On the motor side of a vibrating screen, the guard over the eccentric weight has to come off sideways while the shaft stays coupled to its motor. Its end wall is therefore made as two identical halves, 80 a year. Taken from the shaft's axis, each half is welded to a half drum of 567.1 mm outside diameter and 3.04 mm wall, and carries on its outside a half collar of 450 mm outside diameter and the same wall, for a rubber bellows. A hub of 104 mm diameter passes through the middle and shakes together with the guard. Screw heads turn 9.5 mm behind the wall, so openings outside the collar must keep fingers out; the bellows shuts off those inside it. Cooling air is drawn in round the hub.

Splitting on a line through the axis lets each half move straight off the hub. Both come from one laser-cut drawing in 3.04 mm S235; the second is the first turned half a turn.

The half disc follows the drum's 567.1 mm diameter. Its half eye is 160 mm across, which leaves 28 mm all round the 104 mm hub for cooling air. Hub and guard shake together, so this space needn't allow for the orbit.

Small vents help the air: each half has two at 187 mm radius, inside the bellows' collar, and two at 255 mm, outside it. I keep the band between clear, because the collar's wall stands there, at 222 to 225 mm. The vents are round and 8 mm across, so a finger can't pass.

The model, in CadQuery:

```python
"""Split guard face. Its spout stands in place of the middle ring of vents."""

import cadquery as cq

FLANGE_D = 560
GUARD_T = 3.04
GUARD_PLAY = 1
GUARD_EYE = 160
VENT_D, VENT_R, VENT_TURN = 8, (187, 221, 255), 10  # too small for a finger
GUARD_D = FLANGE_D + GUARD_PLAY + 2 * GUARD_T


def guard_disc(vents):
    disc = cq.Workplane("XY").circle(GUARD_D / 2).circle(GUARD_EYE / 2).extrude(GUARD_T)
    for r in vents:
        disc = disc.cut(
            cq.Workplane("XY")
            .polarArray(r, VENT_TURN, 360, 4)
            .circle(VENT_D / 2)
            .extrude(GUARD_T)
        )
    return disc


whole = guard_disc(VENT_R[::2])

result = whole.cut(
    cq.Workplane("XY").box(GUARD_D, 2 * GUARD_D, GUARD_T, centered=(False, True, False))
)
```
